Above each of the patient's shoulders a hoist rope ends in a clevis, and I need the bar that spreads it to the front and rear harness straps. Datum is the middle of the clevis's top. Its slot is 8.4 mm wide, begins 22 mm down and is 72 mm long. Two M8 bolts cross it 38 mm down, 22 mm either side of centre.

The strap buckles are forked, 8.2 mm inside, each on an M8 bolt. They hang 122 mm either side of centre, 66 mm down; the fork has 23 mm of depth below its bolt. Normally two hangers share a 200 kg patient, but if one rope goes slack a single hanger takes all 2,000 N. It swings near the patient's head, so no sharp corners. 80 a year.

Both forks want a flat bar of 8 mm, so this is a plate profile, laser-cut, tumbled and powder-coated. Stock 8 mm plate can run some 0.3 mm over and the coat adds up to 0.2 mm, so the bar could jam in the buckles' 8.2 mm. The plate must therefore measure 7.6 to 7.9 mm before coating, and the coat no more than 0.1 mm a face: 8.1 mm at most. The strap bolts lie 28 mm below the clevis bolts, and an arch joins the two levels without a bend or a weld.

The worst case puts 1,000 N on each end. At a clevis bolt, 100 mm in, that is 100 N m. The arch is 38 mm deep there, less a 9 mm hole, and sees about 63 MPa, or 67 MPa in plate of 7.6 mm. S355 leaves more than five times that before it yields, which I want over a patient's head.

Depth falls to 32 mm at the tips. The bar ends 16 mm beyond the strap bolts, which leaves over 10 mm of steel round their 9 mm holes. All corners have 6 mm radii.

The part in FreeCAD (millimetres):

```python
"""Hanger. Origin: the middle of the clevis's top; y points up, and z runs through the bar's thickness."""

import FreeCAD as App
import Part
from FreeCAD import Vector

HANGER_HALF = 122
HANGER_T = 8
HANGER_BOLTS = ((-22, -38), (22, -38))
EYE_Z = -66
Z = Vector(0, 0, 1)


def holes(d, points, z0, z1):
    return [Part.makeCylinder(d / 2, z1 - z0, Vector(x, y, z0), Z) for x, y in points]


HANGER_EYES = [(s * HANGER_HALF, EYE_Z) for s in (-1, 1)]

end = HANGER_HALF + 16
z0 = -HANGER_T / 2
top_left = Vector(-end, -56, z0)
top_right = Vector(end, -56, z0)
bottom_right = Vector(end, -88, z0)
bottom_left = Vector(-end, -88, z0)

outline = Part.Wire([
    Part.Arc(top_left, Vector(0, -24, z0), top_right).toShape(),
    Part.LineSegment(top_right, bottom_right).toShape(),
    Part.Arc(bottom_right, Vector(0, -62, z0), bottom_left).toShape(),
    Part.LineSegment(bottom_left, top_left).toShape(),
])
part = Part.Face(outline).extrude(Z * HANGER_T)
corners = [e for e in part.Edges if e.BoundBox.ZLength > HANGER_T / 2]
part = part.makeFillet(6, corners)
part = part.cut(holes(9, [*HANGER_BOLTS, *HANGER_EYES], -HANGER_T, HANGER_T))

result = part
Part.show(result)
```
